Three motor leads enter each controller housing through the end wall, and every one needs a seal. That makes twelve an aircraft and 2,400 a year.

The wall is aluminium, 2.5 mm thick. Its holes are 5.5 mm in diameter, in a row 7 mm apart. The lead is 3.4 mm outside and ends in a 5 mm plug, which must pass the bare hole first. The seal waits on the lead and follows the plug in by hand. It is on the lead before the plug is fitted.

Leads get warm: the controller allows up to 65 A for seconds. Outside there is spray, and the motor shakes the leads all day. The seal must also keep the wall's edge off the insulation.

Between a 3.4 mm lead and a 5.5 mm hole there is 1.05 mm of room all round. A short soft sleeve fills it, and silicone suits the warm lead. A plain ring needs only a cut from extruded tube, which keeps 2,400 a year simple.

The bore is 3.1 mm, so it grips the lead and stays where it is pushed. The outside is 6 mm, half a millimetre over the hole, so the rubber is squeezed between lead and metal and seals on both. At 7 mm spacing, neighbouring bushes still have 1 mm between them before they go in.

It is 4 mm long in a 2.5 mm wall. The extra 1.5 mm stands out at the two faces, where the rubber can bulge and cover the hole's edges.

The model, in OpenSCAD:

```openscad
// Lead bush.

$fn = 96;

PHASE_BUSH = [6, 4];
PHASE_LEAD = 3.4;
NIP = 0.3;

eps = 0.01;

outside = PHASE_BUSH[0];
bore = PHASE_LEAD - NIP;
end = PHASE_BUSH[1];

difference() {
    cylinder(d = outside, h = end);
    translate([0, 0, -eps])
        cylinder(d = bore, h = end + 2 * eps);
}
```
